A small drone's rotor has two blades that swing freely on its hub. The cap is the upper half of that hub and holds them. Datum in mm: on the rotor axis, level with the underside of the blades' eyes.
- Blade eyes: 2.4 high, 2.4 bore, centred 4.5 either side of the axis. Each blade must swing about 118° both ways and never bind.
- Hub base: a 4.0 column whose top is at z 2.4, with a pilot for one 1.2 x 4 tapping screw (head 2.3 x 1.0). Under each eye its face is at z -0.1, with a 2.3 hole going down to z -2.8.
- Pull of each blade: 8 N outward at 12,000 rpm. Blades also strike furniture.
- 0 to 40 °C, damp air.
- Blades must be replaceable with a screwdriver.
- Needed: 200,000 a year.

With 8 N on each blade, I want the pivot pins held at both ends. They are moulded on the cap, 2.2 mm thick, pass through the eyes and reach 2.4 mm into the base. Until their ends touch the holes, their roots carry the pull alone, at 8 x 1.3/1.05 = 10 MPa in bending. That is low for PA6, which also takes knocks well. The pin ends are chamfered to find their holes.

A 4.1 mm column in the middle lands on the base's column. The screw therefore clamps column on column and never the blades. Collars of 3.5 mm round the pins stop 0.1 mm above the eyes, which leaves 0.2 mm of play in all.

The plate is a 15 x 6.2 mm oval, 0.9 mm thick, with a rounded upper edge. The screw head lies flush in a 1 mm counterbore, with 0.7 mm of nylon under it. Pins, collars and holes all lie along the axis, so the mould opens straight.

The model, in OpenSCAD:

```openscad
// Hub cap. The brief's datum, the underside of the blades' eyes, lies at z = EYE_Z (10.5) here.

$fn = 96;

SMALL_CLEAR_D = 1.4;
SMALL_SINK_D = 2.45;
HUB_PLATE_Z = 8.5;
EYE_Z = 10.5;
HUB_MEET = 12.9;
HUB_SEAT = 13.6;
HUB_TOP = 14.6;
HUB_L = 15;
HUB_W = 6.2;
CAP_PLATE = 0.9;
COLUMN_D = 4.1;
COLLAR_D = 3.5;
PIVOT_R = 4.5;
BLADE_PIN_D = 2.2;
EYE_H = 2.4;
BLADE_PLAY = 0.1;
EDGE = 0.3;  // fillet of the plate, chamfer of the pins
EPS = 0.01;

BLADE_PIVOTS = [[PIVOT_R, 0], [-PIVOT_R, 0]];
PIN_END = HUB_PLATE_Z - 0.5;
PLATE_Z = HUB_TOP - CAP_PLATE;

// Feature: straight pins, with an optional chamfer at the lower end.
module pin(places, d, z0, z1, chamfer = 0) {
    for (p = places)
        translate([p[0], p[1], z0])
            hull() {
                cylinder(d = d - 2 * chamfer, h = z1 - z0);
                translate([0, 0, chamfer])
                    cylinder(d = d, h = z1 - z0 - chamfer);
            }
}

// Disc with its top edge rounded.
module rounded_disc(r, h, fillet) {
    rotate_extrude()
        polygon(concat(
            [[0, 0], [r, 0]],
            [for (a = [0 : 5 : 90])
                [r - fillet + fillet * cos(a), h - fillet + fillet * sin(a)]],
            [[0, h]]
        ));
}

module plate() {
    hull()
        for (side = [-1, 1])
            translate([side * (HUB_L - HUB_W) / 2, 0, PLATE_Z])
                rounded_disc(HUB_W / 2, CAP_PLATE, EDGE);
}

difference() {
    union() {
        plate();
        pin([[0, 0]], COLUMN_D, HUB_MEET, PLATE_Z + EPS);
        pin(BLADE_PIVOTS, COLLAR_D, EYE_Z + EYE_H + BLADE_PLAY, PLATE_Z + EPS);
        pin(BLADE_PIVOTS, BLADE_PIN_D, PIN_END, PLATE_Z + 2 * EPS, EDGE);
    }
    pin([[0, 0]], SMALL_SINK_D, HUB_SEAT, HUB_TOP + EPS);
    pin([[0, 0]], SMALL_CLEAR_D, HUB_MEET - EPS, HUB_TOP + 2 * EPS);
}
```
